We need the lower left longitudinal of a laser cutter's welded bed. It carries the side frame and passes its weight to four levelling feet.

Measure from its front end, its centre line and its underside. End plates close it at 0 and 4370 mm. Five posts, 150 × 150 mm, stand on its centre line at 275, 1255, 2235, 3215 and 4095 mm. Ties 150 mm wide and 100 mm high meet its inner side at the same places, centred 55 mm up. The feet are at 275, 1755, 3240 and 4095 mm, 40 mm outboard of the centre line. Their M24 studs screw into 25 mm thick foot plates, welded under the tube, and can rise through the underside as the bed is levelled.

A post brings up to 6 kN. Machine rails sit above, so sag must stay near 0.1 mm. A cover runs 198 mm outboard and a pan track 195 mm inboard. Indoor use, 300 a year.

Two of the posts stand between feet, so this is a beam as well as a base. The worst post is 980 mm from one foot and 500 mm from the next.

A closed S235 tube of 200 × 150 × 10 mm, lying flat, has about 22 × 10⁶ mm⁴. Under 6 kN it sags 6000 × 980² × 500² / (3 × 210 000 × 22 × 10⁶ × 1480) = 0.07 mm, at a stress below 10 MPa. Stiffness decides the section, not strength.

The 200 mm width leaves 5 mm of flat wall on both sides of each 150 mm post for its weld, before the corners curve away. It also keeps the foot studs, 40 mm off centre, well inside the tube.

The tube is sawn to 4370 mm. The only machining is four 25 mm holes in the lower wall, which let the M24 studs rise inside. The upper wall stays whole under the posts.

CAD program (FreeCAD, mm):

```python
"""Left sill. Its front end is at y = 70, its centre line at x = 0 and its underside at z = -75; outboard is -x."""

import FreeCAD as App
import Part
from FreeCAD import Vector

BED_Y = (70, 4440)
SIDE_X = 960
SILL_TUBE = (200, 150, 10)
LEVELLING = [(x, y) for x in (-1000, 1000) for y in (345, 1825, 3310, 4165)]


def bar(span, wide, high, radius):
    """A bar along y, centred on the y axis, with rounded long edges."""
    box = Part.makeBox(wide, span[1] - span[0], high, Vector(-wide / 2, span[0], -high / 2))
    long_edges = [e for e in box.Edges if e.BoundBox.YLength > 1]
    return box.makeFillet(radius, long_edges)


def tube(span, section):
    wide, high, wall = section
    outside = bar(span, wide, high, 2 * wall)
    inside = bar(span, wide - 2 * wall, high - 2 * wall, wall)
    return outside.cut(inside)


def make_left_sill():
    sill = tube(BED_Y, SILL_TUBE)
    holes = [
        Part.makeCylinder(25 / 2, SILL_TUBE[2], Vector(x + SIDE_X, y, -SILL_TUBE[1] / 2))
        for x, y in LEVELLING if x < 0
    ]  # room for the studs
    return sill.cut(holes)


result = make_left_sill()
Part.show(result)
```
